Housing and cylinder of a small pneumatic gripper. Sizes in mm, heights from the base, X along the jaws.

- 25 piston, underside at 10, stroke 15; air both ways, up to 8 bar, through M5 fittings.
- 12 rod, with a 12 × 16 × 2 seal; its slit starts at 53.8 when down.
- 25.8 cap from 4.2 to 9, on a DIN 472 26 circlip; 26 spigot below it.
- Spring 23.5 outside, ending at 50.5.
- Levers 5.8 thick on 5.02 shafts at X ±16.5, height 70.5; their forks sweep down to 55 inside the rod's slit and to 56.4 beside the rod.
- Guide on top at 77: four M4 on 43.5 × 25, 3 mm dowels at Y ±12.
- M6 mounts: wide faces, X ±19.25 at 55.5; left face, Y ±11 at 42, with 4 mm pins at 30.5; base, (18, −11) and (−18, 11), with a pin at (18, 11).
- 4 mm round and size 8 T-slot switches.
- At most 85 × 40 in plan; 3,000 a year.

The switch slots run the full height, so the body is a sawn length of 6063 extrusion, 52 × 33.6 mm, with the slots in the profile. That leaves 2.9 mm between the bore and the round slots.

Cap seat, bore, spring seat and rod hole share one axis and are bored in one chucking, then hard anodised as running faces. The lower port opens into a 26.6 mm gallery with a 30° lead-in, so the piston seal can pass it at assembly without being cut. Both passages end in a 1 mm throttle to slow the piston.

The lever pocket is a 6 mm slot right across the top. Its floor is an arch of R 40, which clears the sweeping forks and leaves metal above the rod seal's groove.

The model, in CadQuery:

```python
"""Body."""

import math
import cadquery as cq


class Drilling:
    def __init__(self, d, depth, drill, drill_depth, mouth, pitch=0):
        self.d, self.depth = d, depth
        self.drill, self.drill_depth = drill, drill_depth
        self.mouth, self.pitch = mouth, pitch


DRILL_POINT = 118
EDGE = 0.3
EDGE_BREAK = 0.2
BODY_W, BODY_T, BODY_H, BODY_R = 52, 33.6, 77, 2
CHANNEL_W, CHANNEL_DEPTH, CHANNEL_R = 9.6, 3.2, 1  # down each narrow face
T_NECK, T_NECK_DEPTH, T_SLOT_W, T_SLOT_DEPTH = 5.2, 5.4, 6.5, 8.2  # T-slot for size 8 proximity switches
C_SLOT_PITCH, C_SLOT_MOUTH, C_SLOT_D, C_SLOT_DEPTH = 21.6, 3.2, 4.2, 3  # C-slot for 4 mm round proximity switches
PROFILE_R = 0.3
FACE_HOLE_PITCH, FACE_HOLE_Z = 38.5, 55.5
FACE_HOLE = Drilling(6, BODY_T / 2, 5, BODY_T / 2, 6.6, 1)  # M6, tapped from both wide faces
SIDE_HOLE_PITCH, SIDE_HOLE_Z, SIDE_PIN_Z = 22, 42, 30.5
SIDE_HOLE = Drilling(6, 9, 5, 11, 6.6, 1)  # M6
PIN_HOLE = Drilling(4.02, 4, 3.8, 4.8, 4.4)  # 4 H9 (4 to 4.03) for a locating pin, kept free of the anodising
BASE_HOLE_X, BASE_HOLE_Y = 18, 11
BASE_HOLE = Drilling(6, 12, 5, 14.5, 6.6, 1)  # M6
PORT_Y, OPEN_PORT_Z, CLOSE_PORT_Z = 9.5, 11.5, 45  # air under the piston opens the jaws, air above it closes them
PORTS = ((PORT_Y, OPEN_PORT_Z), (-PORT_Y, CLOSE_PORT_Z))
PORT = Drilling(5, 6.5, 4.2, 8, 5.4, 0.8)  # M5 air port
PASSAGE_D = 2
THROTTLE_D, THROTTLE_START, THROTTLE_END = 1, 13.5, 19  # each passage ends in a fixed throttle, so that the jaws don't slam
BORE, BORE_TOP = 25, 49.5
ANODISE = 0.025  # thickness of the hard anodising; half of it grows outward, so a diameter changes by one thickness
RECESS_D, RECESS_DEPTH, RECESS_TOP = 26 + 2 * ANODISE, 3, 8.6  # centring recess, 26 H9 (26 to 26.052) once anodised; it goes on as the cap's seat
LEAD_ANGLE, LEAD = 30, 0.5  # lead-in for the seals
GALLERY_D, GALLERY_W = 26.6, 1.5  # the lower port opens into this undercut, so that the piston's seal never meets its edge
SEAT_D, WALL_Z = 24, 50.5  # spring seat under the upper wall
ROD_HOLE = 12.03  # for a rod that is 12 f9 once anodised
ROD_GROOVE_D, ROD_GROOVE_W, ROD_GROOVE_Z = 16, 2.2, 51.5  # for a pneumatic rod seal 12 x 16 x 2; the rod's slit stays above it
POCKET_W, POCKET_FLOOR, POCKET_R = 6, 55.5, 40  # lever pocket with an arched floor
CIRCLIP_GROOVE_D, CIRCLIP_GROOVE_W = 27.2, 1.3  # DIN 472
GROOVE_LEAD_D = 26.8  # the groove's unloaded edge is eased, so that it doesn't cut the cap's seal
SHAFT_X = 16.5
SHAFT_Z = 70.5
SHAFT_HOLE = 4.98
SCREW_PITCH_X, SCREW_PITCH_Y = 43.5, 25
SCREW_HOLE = Drilling(4, 10.5, 3.3, 12, 4.3, 0.7)
DOWEL_Y = 12
DOWEL_SEAT = Drilling(2.97, 4.5, 2.8, 5.2, 3.5)  # pressed into the body
SIDES = (1, -1)


def point_length(d):
    return d / 2 / math.tan(math.radians(DRILL_POINT / 2))


def lead_length(wide, narrow):
    return (wide - narrow) / 2 / math.tan(math.radians(LEAD_ANGLE))


def turned(*points):
    """A round solid about the z axis, from its (radius, z) outline."""
    return cq.Workplane("XZ").polyline(points).close().revolve(360, (0, 0, 0), (0, 1, 0))


def drilled(places, hole):
    """The room that countersunk, drilled and tapped or reamed holes take, down from the given places."""
    room = turned(
        (0, 0), (hole.mouth / 2, 0), (hole.d / 2, -(hole.mouth - hole.d) / 2),
        (hole.d / 2, -hole.depth), (hole.drill / 2, -hole.depth),
        (hole.drill / 2, -hole.drill_depth), (0, -hole.drill_depth - point_length(hole.drill)),
    ).val()
    return places.eachpoint(lambda place: room.moved(place), True)


def is_profile_corner(edge):
    """Whether an upright edge is a sharp corner of a channel's mouth, a T-slot or a C-slot."""
    x, y = abs(edge.Center().x), abs(edge.Center().y)
    in_t_slot = y < T_SLOT_W / 2 + 0.1
    at_channel_mouth = x > BODY_W / 2 - 0.1 and y < CHANNEL_W / 2 + 0.1
    in_c_slot_mouth = x < (C_SLOT_PITCH + C_SLOT_MOUTH) / 2 + 0.1 and y > BODY_T / 2 - C_SLOT_DEPTH + 0.5
    return in_t_slot or at_channel_mouth or in_c_slot_mouth


channels = (
    cq.Workplane("XY")
    .rarray(BODY_W, 1, 2, 1)
    .rect(2 * CHANNEL_DEPTH, CHANNEL_W)
    .extrude(BODY_H)
    .edges("|Z")
    .fillet(CHANNEL_R)
)
t_necks = cq.Workplane("XY").rarray(BODY_W, 1, 2, 1).rect(2 * T_SLOT_DEPTH, T_NECK).extrude(BODY_H)
t_slots = (
    cq.Workplane("XY")
    .rarray(BODY_W - T_NECK_DEPTH - T_SLOT_DEPTH, 1, 2, 1)
    .rect(T_SLOT_DEPTH - T_NECK_DEPTH, T_SLOT_W)
    .extrude(BODY_H)
)
c_mouths = (
    cq.Workplane("XY")
    .rarray(C_SLOT_PITCH, BODY_T, 2, 2)
    .rect(C_SLOT_MOUTH, 2 * C_SLOT_DEPTH)
    .extrude(BODY_H)
)
c_slots = (
    cq.Workplane("XY")
    .rarray(C_SLOT_PITCH, BODY_T - 2 * C_SLOT_DEPTH, 2, 2)
    .circle(C_SLOT_D / 2)
    .extrude(BODY_H)
)
body = (
    cq.Workplane("XY")
    .box(BODY_W, BODY_T, BODY_H, centered=(True, True, False))
    .edges("|Z")
    .fillet(BODY_R)
    .cut(channels)
    .cut(t_necks)
    .cut(t_slots)
    .cut(c_mouths)
    .cut(c_slots)
    .edges("|Z")
    .filter(is_profile_corner)
    .fillet(PROFILE_R)
)

low, high = OPEN_PORT_Z - GALLERY_W / 2, OPEN_PORT_Z + GALLERY_W / 2
groove_top = RECESS_DEPTH + CIRCLIP_GROOVE_W
body = body.cut(turned(
    # recess and cap seat, with the circlip's groove
    (0, 0), (RECESS_D / 2 + LEAD, 0), (RECESS_D / 2, LEAD), (RECESS_D / 2, RECESS_DEPTH),
    (CIRCLIP_GROOVE_D / 2, RECESS_DEPTH), (CIRCLIP_GROOVE_D / 2, groove_top), (GROOVE_LEAD_D / 2, groove_top),
    (RECESS_D / 2, groove_top + lead_length(GROOVE_LEAD_D, RECESS_D)), (RECESS_D / 2, RECESS_TOP),
    # bore, with the lower port's gallery
    (BORE / 2, RECESS_TOP + lead_length(RECESS_D, BORE)),
    (BORE / 2, low - (GALLERY_D - BORE) / 2), (GALLERY_D / 2, low), (GALLERY_D / 2, high),
    (BORE / 2, high + lead_length(GALLERY_D, BORE)), (BORE / 2, BORE_TOP),
    # spring seat
    (SEAT_D / 2, BORE_TOP), (SEAT_D / 2, WALL_Z),
    # rod hole, with the groove for the rod's seal
    (ROD_HOLE / 2 + EDGE, WALL_Z), (ROD_HOLE / 2, WALL_Z + EDGE), (ROD_HOLE / 2, ROD_GROOVE_Z),
    (ROD_GROOVE_D / 2, ROD_GROOVE_Z), (ROD_GROOVE_D / 2, ROD_GROOVE_Z + ROD_GROOVE_W),
    (ROD_HOLE / 2, ROD_GROOVE_Z + ROD_GROOVE_W), (ROD_HOLE / 2, BODY_H), (0, BODY_H),
))

# lever pocket
body = body.cut(
    cq.Workplane("XZ", origin=(0, 0, POCKET_FLOOR + POCKET_R)).circle(POCKET_R).extrude(POCKET_W / 2, both=True)
)

# top: guide screws and dowels
top = cq.Workplane("XY", origin=(0, 0, BODY_H))
body = body.cut(drilled(top.rarray(SCREW_PITCH_X, SCREW_PITCH_Y, 2, 2), SCREW_HOLE))
body = body.cut(drilled(top.pushPoints([(0, s * DOWEL_Y) for s in SIDES]), DOWEL_SEAT))

for side in SIDES:  # wide faces: lever shafts and mounting threads
    wide_face = cq.Workplane(cq.Plane((0, side * BODY_T / 2, 0), (-side, 0, 0), (0, side, 0)))
    body = (
        body.copyWorkplane(wide_face)
        .pushPoints([(s * SHAFT_X, SHAFT_Z) for s in SIDES])
        .cskHole(SHAFT_HOLE, SHAFT_HOLE + 2 * EDGE_BREAK, 90, BODY_T / 2)
    )
    body = (
        body.copyWorkplane(wide_face)
        .pushPoints([(s * FACE_HOLE_PITCH / 2, FACE_HOLE_Z) for s in SIDES])
        .cskHole(FACE_HOLE.d, FACE_HOLE.mouth, 90, FACE_HOLE.depth)
    )

left = cq.Workplane(cq.Plane((-BODY_W / 2, 0, 0), (0, -1, 0), (-1, 0, 0)))
for hole, z in ((SIDE_HOLE, SIDE_HOLE_Z), (PIN_HOLE, SIDE_PIN_Z)):  # left face: mounting threads and pin holes
    body = body.cut(drilled(left.pushPoints([(s * SIDE_HOLE_PITCH / 2, z) for s in SIDES]), hole))

# right face: both ports with their throttles
ports = cq.Workplane("YZ", origin=(BODY_W / 2, 0, 0)).pushPoints(PORTS)
passage = turned(
    (0, 0), (PASSAGE_D / 2, 0), (PASSAGE_D / 2, -THROTTLE_START),
    (THROTTLE_D / 2, -THROTTLE_START - point_length(PASSAGE_D - THROTTLE_D)),
    (THROTTLE_D / 2, -THROTTLE_END), (0, -THROTTLE_END),
).val()
body = body.cut(drilled(ports, PORT))
body = body.cut(ports.eachpoint(lambda place: passage.moved(place), True))

# base: threads and pin hole
base = cq.Workplane(cq.Plane((0, 0, 0), (1, 0, 0), (0, 0, -1)))  # its y axis points to -y
body = body.cut(drilled(base.pushPoints([(s * BASE_HOLE_X, s * BASE_HOLE_Y) for s in SIDES]), BASE_HOLE))
body = body.cut(drilled(base.pushPoints([(BASE_HOLE_X, -BASE_HOLE_Y)]), PIN_HOLE))

result = body
```
